A drone's arm folds sideways at a joint, and this is the joint's outboard half. X runs outward along the arm from the aircraft's centre, Y sideways, Z up.

- The arm tube, 35 mm outside, starts at x 428.
- The hinge pin is vertical, 6 mm, at x 432.5, y 26, with 30 mm between head and nut.
- The inboard half's lug, with its bushes and springs, fills z -9 to 10.5 round the pin. Its 16 mm thick foot reaches x 427.7.
- Folded by 145 degrees, the lug's heel stops on a face at y 19.
- The inboard half's shell fills the +Y side up to x 423.7.
- A locking sleeve closes on a cone, 45 mm across at x 401 and 47.6 at x 418, which both halves share.
- Leads need a 20 mm passage.
- Full thrust bends the joint with 38 N m at x 420.
- Spray, grit; 2,000 a year.

One piece has to be a tube socket, a hinge fork and half of a cone. I turn the round surfaces from 6061-T6 bar and mill the rest, then anodise it.

On the -Y side a half shell runs inboard to x 401.3 and carries its half of the cone. Its flat face meets the other shell and stops the arm when open. Behind the cone the half ring is 44 mm outside and 33 inside. There 38 N m on about 2,860 mm³ gives 13 MPa.

A collar, 54 mm across and 17 long, carries two ears with flats 30 mm apart for the pin's head and nut. The gap between them is 19.5 mm and flares at its mouth to lead the springs in. Its floor, 7 mm from the pin, is the folded stop. A slot in the collar takes the lug's foot.

The socket is bored 35.1 mm and holds 29 mm of tube, with cross holes for two M3 screws. The collar's rim has seven shallow notches.

The model, in FreeCAD:

```python
"""Outer hinge."""

import FreeCAD as App
import Part
from FreeCAD import Vector
from math import cos, radians, sin, tan

TUBE_D = 35
SOCKET_D, SOCKET_BORE, JOINT_BORE = 41, TUBE_D + 0.1, 33
LAP = 401
CONE_END = 418
COLLAR_START = 424
COLLAR_END = 441
OUTER_END = 457
THREAD_D = 45
CONE_D = 47.6
NECK_D = 44
COLLAR_D = 54
LAP_PLAY = 0.3
OUTER_SCREW = 449
PIN_X, PIN_Y, PIN_D = (COLLAR_START + COLLAR_END) / 2, 26, 6
BUSH_FLANGE_T = 1
HINGE_DISC, HINGE_SQUEEZE = (12.5, 6.2, 0.7, 0.3), 0.2  # DIN 2093 A: outside, bore, thickness, cone
LUG_T = 16
FORK_FLOOR = 7
EAR_HALF = 15
EAR_R = 6
EAR_FOOT = 16
FORK_R = 4.2
FORK_LOW = -LUG_T / 2 - BUSH_FLANGE_T
FORK_HIGH = -FORK_LOW + 2 * HINGE_DISC[2] + HINGE_DISC[3] - HINGE_SQUEEZE
COLLAR_NOTCHES, NOTCH_STEP, COLLAR_NOTCH_DEEP = 7, 30, 1
FLUTE_R = 5
TUBE_START = 428

X_AXIS, Y_AXIS = Vector(1, 0, 0), Vector(0, 1, 0)


def turned(points):
    """A solid of revolution from (radius, place along the X axis) points."""
    corners = [Vector(a, r, 0) for r, a in points]
    solid = Part.Face(Part.makePolygon(corners + corners[:1])).revolve(Vector(0, 0, 0), X_AXIS, 360)
    if solid.Volume < 0:
        solid.reverse()
    return solid


LUG_BACK = CONE_END + 1


def cone_r(x):
    return THREAD_D / 2 + (CONE_D - THREAD_D) / 2 * (x - LAP) / (CONE_END - LAP)


TAIL_OUTSIDE = [(cone_r(LAP + LAP_PLAY), LAP + LAP_PLAY), (CONE_D / 2, CONE_END), (CONE_D / 2, LUG_BACK), (NECK_D / 2, LUG_BACK), (NECK_D / 2, COLLAR_START)]
OUTER_SOCKET = [(SOCKET_D / 2, COLLAR_END), (SOCKET_D / 2, OUTER_END - 0.6), (SOCKET_D / 2 - 0.6, OUTER_END)]
OUTER_INSIDE = [(SOCKET_BORE / 2 + 0.5, OUTER_END), (SOCKET_BORE / 2, OUTER_END - 0.5), (SOCKET_BORE / 2, TUBE_START), (JOINT_BORE / 2, TUBE_START), (JOINT_BORE / 2, LAP + LAP_PLAY)]
EAR_TIP, FOOT_SLOT_END = PIN_Y + FORK_FLOOR, TUBE_START + 0.5


def make_collar():
    """The collar with its ears, with flats for the pin's head and nut."""
    length = COLLAR_END - COLLAR_START
    collar = Part.makeCylinder(COLLAR_D / 2, length, Vector(COLLAR_START, 0, 0), X_AXIS)
    collar = collar.cut(Part.makeBox(length + 2, COLLAR_D, COLLAR_D + 2, Vector(COLLAR_START - 1, EAR_FOOT, -COLLAR_D / 2 - 1)))
    ears = Part.makeBox(length, EAR_TIP, 2 * EAR_HALF, Vector(COLLAR_START, 0, -EAR_HALF))
    collar = collar.fuse(ears).removeSplitter()
    feet = [e for e in collar.Edges
            if e.BoundBox.XLength > length - 0.01
            and abs(e.CenterOfMass.y - EAR_FOOT) < 0.01
            and abs(abs(e.CenterOfMass.z) - EAR_HALF) < 0.01]
    collar = collar.makeFillet(FORK_R, feet)
    notch_r = COLLAR_D / 2 - COLLAR_NOTCH_DEEP + FLUTE_R
    for i in range(COLLAR_NOTCHES):
        a = radians(90 + i * NOTCH_STEP)
        base = Vector(COLLAR_START - 1, notch_r * cos(a), notch_r * sin(a))
        collar = collar.cut(Part.makeCylinder(FLUTE_R, length + 2, base, X_AXIS))
    tips = [e for e in collar.Edges if e.CenterOfMass.y > EAR_TIP - 0.01 and e.BoundBox.ZLength > 1]
    return collar.makeFillet(EAR_R, tips)


def make_fork():
    """The gap between the ears, from its floor up. Its mouth flares, to lead the disc springs in."""
    mouth, throat, back = COLLAR_START - FORK_R - 2, COLLAR_START + 1.5, COLLAR_END + FORK_R + 0.5
    flare = (throat - mouth) * tan(radians(15))
    points = [(mouth, FORK_LOW - flare), (throat, FORK_LOW), (back, FORK_LOW), (back, FORK_HIGH), (throat, FORK_HIGH), (mouth, FORK_HIGH + flare)]
    corners = [Vector(x, PIN_Y - FORK_FLOOR, z) for x, z in points]
    fork = Part.Face(Part.makePolygon(corners + corners[:1])).extrude(Vector(0, 20, 0))
    edges = [e for e in fork.Edges if e.BoundBox.YLength > 19 and abs(e.CenterOfMass.x - throat) > 1]
    return fork.makeFillet(FORK_R, edges)


def make_foot():
    """The slot in the collar for the lug's foot."""
    length, width, height = FOOT_SLOT_END - COLLAR_START, 4 * FORK_R, LUG_T + 1
    foot = Part.makeBox(length, width, height, Vector(COLLAR_START, JOINT_BORE / 2 - width / 2, -height / 2))
    return foot.makeFillet(FORK_R - 0.1, [e for e in foot.Edges if e.BoundBox.XLength > 1])


half = make_collar()
half = half.fuse(turned([(0, LAP + LAP_PLAY), *TAIL_OUTSIDE, (SOCKET_D / 2, COLLAR_START), *OUTER_SOCKET, (0, OUTER_END)])).removeSplitter()
half = half.cut(turned([(0, OUTER_END), *OUTER_INSIDE, (0, LAP + LAP_PLAY)]))
half = half.cut(Part.makeBox(40, 30, 60, Vector(COLLAR_START - 40, 0, -30)))  # the other half's shell lies here
half = half.cut(make_fork())
half = half.cut(make_foot())
half = half.cut(Part.makeCylinder(PIN_D / 2, COLLAR_D, Vector(PIN_X, PIN_Y, -COLLAR_D / 2)))
half = half.cut(Part.makeCylinder(1.5, 2 * SOCKET_D, Vector(OUTER_SCREW, -SOCKET_D, 0), Y_AXIS))  # M3

result = half.removeSplitter()
Part.show(result)
```
